Two rotary actuators of a robot's shoulder are joined by this link, on either arm. Datum: shoulder centre; x sideways, y rearward, z up.
- Roll actuator: a body 54 mm square round the fore-and-aft axis. Its mounting face, at y = 35, looks rearward, with a 46 mm spigot and M5 threads on a square of ±21 mm.
- The next link turns behind it, from y = 46, and also runs along its inner side, 38 mm from the shoulder centre.
- The roll actuator's oil fittings stand on its outer side, ahead of y = 10, and reach 23.4 mm below the axis.
- Twist actuator below: a 42 mm flange, face at z = −35.5, with a 16 mm pilot 3 mm high, a 4 mm dowel, and six M5 threads on a 32 mm circle.
- Loads: 243 N m about the roll axis, and 216 N m about the sideways axis from the actuator that pitches the whole shoulder. Both pass into the arm through the lower flange, and together bend it with up to 325 N m.
- Production: four a year.

One actuator bolts to an upright face and the other to a level one, so the link is an L with ribs in its corner. It is milled from solid 7075: the upright seat and the ribs first, then the flange seat.

The upright plate is 9 mm thick, which leaves 2 mm to the link that turns behind it. The floor is 8 mm thick under a 55 mm wide pocket for the actuator's body.

Ribs 8.5 mm thick on both sides join floor and plate. Toward the front they drop to 24 mm below the axis, just under the oil fittings. Both sides are alike, so the piece fits either arm. Its width of 72 mm leaves 2 mm to the link on the inner side, and the rounded upper corners pass that link by 1 mm as the arm is raised.

The six lower screws are sunk into the floor, with 3 mm left under each head. The two torques together put up to (243 × 8 + 216 × 13.9) / (3 × 16²) = 6.4 kN on one screw, which sits 8 mm to the side of the flange's centre and 13.9 mm before or behind it. Spread round its 8.5 mm head that is 6,400 / (π × 8.5 × 3) = 80 MPa in shear.

The model, in CadQuery:

```python
"""Shoulder yoke. Carries the roll actuator between two ribs, and turns the twist actuator's flange."""

import cadquery as cq

CLEAR = {2: 2.4, 2.5: 2.9, 3: 3.4, 4: 4.5, 5: 5.5, 6: 6.6, 8: 9}  # ISO 273, medium
HEAD = {2: 3.8, 2.5: 4.5, 3: 5.5, 4: 7, 5: 8.5, 6: 10}  # ISO 4762
LEAD = 0.4  # lead-in chamfer of seats, spigots and pins

# The vane actuators; roll and twist are the same outside
CASE = 27  # half of the square case
BOLT = 21  # the four corner screws lie this far from both middle planes
M = 5
FLANGE = 42
CIRCLE = 32
FLANGE_M = 5
PILOT = FLANGE + 4

MOUNT = 9
FLANGE_FACE = 11
CENTRE_PILOT = 16
DOWEL = 4
ROLL_FACE = 46
TWIST_FLANGE = -35.5

face, half = ROLL_FACE - FLANGE_FACE, CASE + 9
front = -FLANGE / 2 - 1
back = face + MOUNT
thick = 9
flange_grip = FLANGE_M - 2

# Outline seen along y
body = (
    cq.Workplane("XZ", origin=(0, back, 0))
    .polyline([
        (half, TWIST_FLANGE), (half, 2), (CASE - 1, CASE + 1.5),
        (-CASE + 1, CASE + 1.5), (-half, 2), (-half, TWIST_FLANGE),
    ])
    .close()
    .extrude(back - front)
    .edges("|Y").edges(">>Z[1]").fillet(10)
    .edges("|Y").edges(">Z").fillet(8)
)

# Outline seen along x
side = (
    cq.Workplane("YZ")
    .polyline([
        (front, TWIST_FLANGE), (front, -24), (14, -24), (face, -2),
        (face, half), (back, half), (back, TWIST_FLANGE),
    ])
    .close()
    .extrude(half, both=True)
    .edges(cq.selectors.NearestToPointSelector((0, 14, -24))).fillet(12)
    .edges(cq.selectors.NearestToPointSelector((0, face, -2))).fillet(8)
)

# Outline seen along z
plan = (
    cq.Workplane("XY", origin=(0, 0, TWIST_FLANGE))
    .polyline([
        (16, front), (half, -4), (half, back),
        (-half, back), (-half, -4), (-16, front),
    ])
    .close()
    .extrude(half - TWIST_FLANGE)
    .edges("|Z").edges(">>Y[1]").fillet(14)
    .edges("|Z").edges("<Y").fillet(10)
)

# The pocket between the ribs that stand round a vane actuator's cover
cover_room = (
    cq.Workplane("XY", origin=(0, front, 0))
    .box(2 * CASE + 1, face - front, 2 * CASE + 1, centered=(True, False, True))
    .edges("|Y").fillet(7.4)
)

body = body.intersect(side).intersect(plan).cut(cover_room)

# Pilot bore and four sunk screws in the plate that carries a vane actuator
vane_mount = cq.Workplane("ZX", origin=(0, back, 0))
body = (
    body.copyWorkplane(vane_mount)
    .pushPoints([(0, 0)])
    .hole(PILOT, MOUNT)
    .copyWorkplane(vane_mount)
    .rarray(2 * BOLT, 2 * BOLT, 2, 2)
    .cboreHole(CLEAR[M], HEAD[M] + 1, M + 0.2, MOUNT)
)

# Pilot, dowel hole and six sunk screws in the link that a vane actuator turns
flange_seat = cq.Workplane("XY", origin=(0, 0, TWIST_FLANGE + thick))
dowel_hole = (
    cq.Workplane("XY", origin=(0, CIRCLE / 2, TWIST_FLANGE))
    .circle((DOWEL + 0.1) / 2)
    .extrude(6)
)
body = (
    body.copyWorkplane(flange_seat)
    .pushPoints([(0, 0)])
    .hole(CENTRE_PILOT, thick)
    .edges(cq.selectors.NearestToPointSelector((0, 0, TWIST_FLANGE)))
    .chamfer(LEAD)
    .cut(dowel_hole)
    .copyWorkplane(flange_seat)
    .polarArray(CIRCLE / 2, 0, 360, 6)
    .cboreHole(CLEAR[FLANGE_M], HEAD[FLANGE_M] + 1, thick - flange_grip, thick)
)

result = body
```
